- The turning rim of an undriven robot wheel, between a thin bearing and the tyre.
- Datum: axle, and the bearing's inboard face (z = 0, outboard positive).
- Bearing: 76.2 mm outside diameter, 6.35 mm wide; its outer ring turns with this part.
- Tyre: bore 88.06 mm, from z −9.5 to 18.5, bonded on.
- A retaining ring closes the outboard end at z 18.5. Its spigot reaches in to the bearing, and six 2.2 mm thread-forming screws hold it on an 82 mm circle.
- Inboard, a fixed cable support ends at z −13. The fixed hub has a 67.5 mm collar from z −2 to 0.
- Load: 5 N rolling, 38 N when the robot lifts its rear; tread centre at z 4.
- 18 a year.

The tread's centre lies within 1 mm of the bearing's middle, so the load hardly tips the ring. A plain printed ABS ring is strong enough, and the bearing's fit is the real task.

I print it on its inboard lip with stock in the bore and on the outboard end, then bore the seat to 76.17 mm. That gives 0.03 mm of press on the ring that turns, but only at the temperature of boring. Across this diameter ABS grows about 0.006 mm per kelvin more than steel, so with the press alone 5 K of warmth would free the bearing's outer ring to creep round in its seat. The outboard end therefore lies at z 18.4, so that the retaining ring's spigot clamps the bearing against the shoulder; with the end at z 18.5 the spigot would only just touch it. A print layer or the bearing's width tolerance could use up that 0.1 mm, so I face the end in the same setting as the seat, to 0.1 mm less than the bearing's width and the spigot's length measured together. Warmth takes less than 0.001 mm per kelvin from this grip. A 2 mm shoulder at z 0 stops the bearing, and its 72.6 mm bore clears the fixed collar by about 2.5 mm. Below the shoulder the bore opens as a cone, so it needs no support in printing.

Outside, the tyre sits on 88 mm diameter against a lip of 91 mm. The wall between seat and tyre is 5.9 mm, which leaves about 2 mm of plastic on both sides of the six screw holes. They are 1.8 mm wide and 9 mm deep. The lip starts at z −11, 2 mm from the cable support.

The part in build123d (millimetres):

```python
"""Free ring. The turning rim of a battery wheel.

Here z is measured from the robot's centre plane: the bearing's inboard face, the brief's z = 0, lies at z = 52.
"""

import math
from build123d import *

LEAD = 0.5  # lead-in chamfer
PILOT = {2.2: 1.8, 2.9: 2.4}  # for thread-forming screws
RIM_IN, RIM_R, RIM_LIP, LIP_T = 41, 44, 45.5, 1.5
TYRE_END = 70.5
DRUM_WALL = 2.5
BEARING_OUT = 38.1
BEARING_Z = 52
RACE = 2
RING_FIT = 0.03
RING_NIP = 0.1  # the outboard end stands back, so that the retaining ring's spigot clamps the bearing; faced to suit both
RING_SCREWS = 6
RING_SCREW_R = 41
DOWN = (Align.CENTER, Align.CENTER, Align.MAX)
CUT = Mode.SUBTRACT
Z = Vector(0, 0, 1)


def holes(points, out, d, depth, lead=0):
    """Holes that enter a face which looks along out, with a lead-in."""
    with Locations(*[Plane(p, z_dir=out) for p in points]):
        Cylinder(d / 2, depth, align=DOWN, mode=CUT)
        if lead:
            Cone(d / 2, d / 2 + lead, lead, align=DOWN, mode=CUT)


def outline(points, plane=Plane.XY):
    return plane * Face(Wire.make_polygon(points))


def turned(points, mode=Mode.ADD):
    """An outline in radius and z, revolved."""
    revolve(outline(points, Plane.XZ), Axis.Z, mode=mode)


def circle_of(radius, count, start=0):
    turns = [math.radians(start + 360 * k / count) for k in range(count)]
    return [(radius * math.cos(t), radius * math.sin(t)) for t in turns]


def at_z(points, z):
    return [(x, y, z) for x, y in points]


RING_SEAT = BEARING_OUT - RING_FIT / 2

shoulder, skirt, top = BEARING_OUT - RACE + 0.2, RIM_R - DRUM_WALL, TYRE_END - RING_NIP
with BuildPart() as ring:
    turned([(skirt, RIM_IN), (RIM_LIP, RIM_IN), (RIM_LIP, RIM_IN + LIP_T), (RIM_R, RIM_IN + LIP_T), (RIM_R, top - LEAD), (RIM_R - LEAD, top),
            (RING_SEAT + LEAD, top), (RING_SEAT, top - LEAD), (RING_SEAT, BEARING_Z), (shoulder, BEARING_Z), (shoulder, BEARING_Z - 2),
            (skirt, BEARING_Z - 8)])
    holes(at_z(circle_of(RING_SCREW_R, RING_SCREWS), top), Z, PILOT[2.2], 9)

result = ring.part
```
